- Hose connection on top of a bench chiller. Customers push on a 3/8 inch (9.5 mm) hose, which may arrive from any side, so it must turn through 360° and stay tight.
- Datum: top face of the upright port, on its axis. The port has a 10.3 mm bore, 9 mm deep. An O-ring of 10 × 2 mm lies at its mouth, in a counterbore of 13.2 mm diameter and 2.6 mm depth.
- A screwed collar holds the spout down. Above the datum it leaves a space of 17 mm diameter and 3.3 mm height, then a 10.8 mm hole, 2.7 mm long, which opens into a dish of 16 mm diameter and 2 mm depth. Its top is at 8 mm. Its skirt, threaded M18 × 1 with an 18.4 mm mouth, ends 10 mm below the datum. It is passed over the spout from the hose end.
- Carries 2 L/min of water or glycol mix, from room temperature to -15 °C, at up to 0.27 bar.
- 800 a year.

A hose from any side needs an elbow that swivels. I mould it in one piece from acetal, which slides well in an O-ring and stands glycol.

The 10 mm stem reaches 8 mm into the port and squeezes the O-ring by 20%. A chamfered end leads it in. A ring of 16.4 × 3 mm sits on the port and has 0.3 mm of play under the collar, so the spout turns but can't lift.

The tube bends 45° from upright. Its tail has two barbs of 10.5 mm, which grip a 9.5 mm hose yet pass the collar's 10.8 mm hole. But with that hole the collar jams at the bend: its skirt reaches 13.3 mm below the hole, which lets it tilt by only 12° on the tube, and its rim would have to cut about 2 mm into the upright part. A 9 mm tube would let it pass, but leave only 0.6 mm of wall on the outside of the bend. So I have asked the collar's designer to open the hole to 12 mm, and neither part is made before that. The collar then tilts by 23° and passes, and still covers the ring by 2.2 mm all round.

The bore is 6.4 mm at the bend, where 2 L/min flows at 1 m/s. It widens by 0.5° a side toward both ends, so two straight cores can be drawn. They meet in the bend, whose radius is therefore only 8 mm. The slanted core is a loose pin drawn by hand. A slide forms the stem, so no parting line crosses the seal.

The part in build123d (millimetres):

```python
"""Spout. Its origin is the corner of the bend. The stem turns in the O-ring, and the ring is trapped under the collar."""

import math
from build123d import *

X = Vector(1, 0, 0)
Z = Vector(0, 0, 1)
UP = (Align.CENTER, Align.CENTER, Align.MIN)
TAIL_L = 20
STEM_L = 8
SPOUT_D, SPOUT_RISE, SPOUT_ARM, SPOUT_ANGLE = 10, 30, 30, 45
SPOUT_R = 8  # a tight bend, so that two straight cores meet in it
SPOUT_HOSE = 9.5
SPOUT_BORE, SPOUT_DRAFT, SPOUT_RING_D, SPOUT_RING_T = 6.4, 0.5, 16.4, 3


def at(point, axis=Z, x_dir=None):
    """The place of a piece whose own z axis points along axis."""
    return Plane(origin=point, x_dir=x_dir, z_dir=axis).location


SPOUT_WAY = Z.rotate(Axis.X, -SPOUT_ANGLE)
SPOUT_TIP = SPOUT_WAY * SPOUT_ARM


def turned(outline):
    """A body of revolution about z from (radius, z) corners."""
    with BuildPart() as body:
        with BuildSketch(Plane.XZ):
            Polygon(*outline, align=None)
        revolve(axis=Axis.Z)
    return body.part


def barbs(hose, root):
    """Outline of a hose tail that hangs from z = root, down to its tip."""
    r, tip = hose / 2, root - TAIL_L
    teeth = [p for z in (tip + 10, tip + 5) for p in ((r, z + 1), (r + 0.5, z), (r, z - 3))]
    return [(r, root), *teeth, (r - 0.4, tip)]


def spout_bore():
    """Two drafted bores that meet in a ball at the bend, and run out past both ends."""
    r, length = SPOUT_BORE / 2, SPOUT_RISE + 2 * STEM_L
    with BuildPart() as bore:
        with Locations(*[at((0, 0, 0), way, X) for way in (-Z, SPOUT_WAY)]):
            Cone(r, r + length * math.tan(math.radians(SPOUT_DRAFT)), length, align=UP)
        with BuildSketch():
            Circle(r)
            split(bisect_by=Plane.XZ)
        revolve(axis=-Axis.X, revolution_arc=SPOUT_ANGLE)
    return bore.part


r, root = SPOUT_D / 2, SPOUT_TIP - SPOUT_WAY * TAIL_L
with BuildPart() as spout:
    with Locations(-Z * SPOUT_RISE):
        add(turned([(0, -STEM_L), (r - 0.5, -STEM_L), (r, 1.5 - STEM_L), (r, 0), (SPOUT_RING_D / 2, 0), (SPOUT_RING_D / 2, SPOUT_RING_T), (0, SPOUT_RING_T)]))
    with BuildLine() as path:
        FilletPolyline(Z * (SPOUT_RING_T - SPOUT_RISE), (0, 0, 0), root, radius=SPOUT_R)
    with BuildSketch(Plane.XY.offset(SPOUT_RING_T - SPOUT_RISE)):
        Circle(r)
    sweep(path=path.line)
    with Locations(at(root, -SPOUT_WAY, X)):
        add(turned([(0, 0), *barbs(SPOUT_HOSE, 0), (0, -TAIL_L)]))
    add(spout_bore(), mode=Mode.SUBTRACT)

result = spout.part
```
